A round brand mark for the front of a metal server bezel: a bright, metallic rim round a slightly sunk field.

It sits in a round recess, 30.6 mm across at its floor and widening slightly toward the front. Take the centre of that floor as datum. The bezel's face is 3.8 mm in front of it, and the mark may stand up to 2 mm proud of the face. The floor is 1.8 mm thick and has three holes, 4.8 mm across at the front, at (±8.5, 0) and (0, −8.5) mm. Behind it, 5 mm is free. Above y = 4.3 mm the floor is cut away for an air opening, so the mark overhangs there and its edge can be seen.

It carries no load beyond a fingernail prying at the rim, and must not come off from the front. Yearly need: 200,000.

A bright rim on a light, unloaded part suits moulded ABS with chrome plating.

The badge is a cup, 30 mm across and 5 mm high, which leaves 0.3 mm round it at the floor and stands 1.2 mm proud. The rim is 1.5 mm wide and the field lies 0.3 mm lower. The cup is cored from behind to a 1.6 mm front and a skirt of about 1.2 mm, so the wall stays even and the overhanging edge looks solid.

Three pegs of 4.6 mm go through the floor's holes. Their ends are formed by heat into heads 6.6 mm across, which cannot pull back through 4.8 mm holes. A 2.6 mm bore leaves the pegs walls of about 1 mm, thinner than the front, so that they leave no sink marks in the field. The pegs are masked during plating so that bare ABS is staked.

The part in CadQuery (millimetres):

```python
"""Badge."""

from math import radians, tan
import cadquery as cq

WALL = 1.8
DRAFT = 1
ROOT_R = 0.5
BADGE_D = 30
BADGE_H = 5
BADGE_RIM = 1.5
BADGE_SINK = 0.3
BADGE_SKIRT = 1.2
PEGS = [(-8.5, 0), (8.5, 0), (0, -8.5)]
PEG_D = 4.6
PEG_BORE = 2.6
PEG_ROOT_R = 0.3
STAKE_D, STAKE_H, STAKE_TAIL = 6.6, 0.9, 2.6  # the head, and the length of peg that is rolled over into it
SKIN = 1.6


def rise(run, angle):
    return run * tan(radians(angle))


def circles(body, radius):
    """The circular edges of one radius."""
    return body.edges("%CIRCLE").filter(lambda e: abs(e.radius() - radius) < 1e-3)


staked = True

r = BADGE_D / 2
field = BADGE_H - BADGE_SINK
outside = [(r, 0), (r - 0.1, BADGE_H), (r - BADGE_RIM, BADGE_H), (r - BADGE_RIM - BADGE_SINK, field), (0, field)]
inside = [(0, field - SKIN), (r - BADGE_SKIRT - 0.1, field - SKIN), (r - BADGE_SKIRT, 0)]
badge = cq.Workplane("XZ").polyline(outside + inside).close().revolve(360, (0, 0, 0), (0, 1, 0))
badge = circles(badge, r - 0.1).fillet(ROOT_R)
badge = circles(badge, r - BADGE_SKIRT - 0.1).fillet(0.4)

peg = field - SKIN + WALL + (STAKE_H if staked else STAKE_TAIL)
down = cq.Vector(0, 0, -1)
post = cq.Solid.makeCone(PEG_D / 2, PEG_D / 2 - rise(peg, DRAFT / 2), peg, dir=down)
bore = cq.Solid.makeCone(PEG_BORE / 2, PEG_BORE / 2 + rise(peg, DRAFT / 2), peg, dir=down)
roots = cq.Workplane("XY", origin=(0, 0, field - SKIN)).pushPoints(PEGS)

badge = badge.union(roots.eachpoint(lambda loc: post.moved(loc)))
badge = circles(badge, PEG_D / 2).fillet(PEG_ROOT_R)
if staked:
    heads = (
        cq.Workplane("XY", origin=(0, 0, -WALL - STAKE_H))
        .pushPoints(PEGS)
        .circle(STAKE_D / 2)
        .extrude(STAKE_H)
    )
    badge = badge.union(heads)
badge = badge.cut(roots.eachpoint(lambda loc: bore.moved(loc)))

result = badge
```
